A removable camera head plugs into the nose of a sewer crawler, and this ring draws the joint shut and keeps it shut. Measured from the nose's mouth, an external M36 x 1.5 thread runs 9.5 mm back, a groove with a 34 mm floor lies 13.25 to 17.4 mm back, and the nose widens 30 mm back; ahead of the mouth come the head's flange, 34 mm across and 5 mm thick, its 28 mm shank, and at 12 mm the rotating barrel. The head weighs 2.6 kg with its mass 115 mm ahead, which takes 440 N of clamping, and knocks multiply that; crews undo the joint at the roadside in sewage with hand tools, and 60 rings are needed a year.

Knocks call for several times 440 N. Tightened to 25 N m, an M36 thread gives about 25 / (0.2 x 0.036) = 3.5 kN, so four 4 mm holes take a pin spanner. The 5 mm lip bears on the flange at 14 MPa.

The ring is turned from 316 bar, which stands sewage without a coating that the spanner would scratch. It is 42 mm across and 28 mm long, and ends 2 mm short of the rotating barrel. The lip's 28.4 mm bore passes over the shank.

Its thread is 8 mm long, behind a 9 mm plain skirt that guides the ring on. Two M3 threads in the skirt, opposite each other, put set screws into the nose's groove. If the ring loosens, the screws meet the groove's wall and it can't come off.

The part in CadQuery (millimetres):

```python
"""Neck ring. A pin spanner draws it to 25 N m, whose 3.5 kN keep the flange shut under 7 times the head's weight; two set screws then lock it.

z runs toward the head from the ring's rear end, which lies 18 mm back from the nose's mouth when the joint is shut.
"""

import cadquery as cq

LEAD = 0.4  # lead-in of bores and seats
FLANGE_T = 5
SHANK_D = 28
RING_THREAD = 36
NECK_D = 42
RING_L = 28
RING_REACH = 18
RING_SKIRT = 9  # plain bore ahead of the thread
LOCK_M, LOCK_Z = 3, 3  # a ring's lock screw, in its skirt
HOOK_D, HOOK_Z = 4, 4.5  # holes in the neck ring for a pin spanner


def neck_ring_section():
    """The ring's half section. Its outside is knurled, which isn't drawn, so that it can be run on by hand before the spanner draws it tight. A key on the head's plug enters the nose before this thread can start, and keeps the head's torque off the ring."""
    lip, free = RING_REACH + FLANGE_T, (RING_THREAD + 0.5) / 2
    outside, thread, bore = NECK_D / 2, RING_THREAD / 2, (SHANK_D + 0.4) / 2
    return cq.Workplane("XZ").polyline([
        (free + LEAD, 0), (outside - 1, 0), (outside, 1),
        (outside, RING_L - 1.5), (outside - 1.5, RING_L),
        (bore + 0.3, RING_L), (bore, RING_L - 0.3), (bore, lip), (free, lip),
        (free, lip - 6), (thread, lip - 6), (thread, RING_SKIRT), (free, RING_SKIRT),
        (free, LEAD),
    ]).close()


neck = neck_ring_section().revolve(360, (0, 0, 0), (0, 1, 0))

# each drill crosses the ring and makes two opposite holes
hook_drill = cq.Workplane("YZ", origin=(0, 0, HOOK_Z)).circle(HOOK_D / 2).extrude(NECK_D / 2, both=True)
for angle in (45, 135):
    neck = neck.cut(hook_drill.rotate((0, 0, 0), (0, 0, 1), angle))

lock_drill = cq.Workplane("XZ", origin=(0, 0, LOCK_Z)).circle(LOCK_M / 2).extrude(NECK_D / 2, both=True)
neck = neck.cut(lock_drill)

result = neck
```
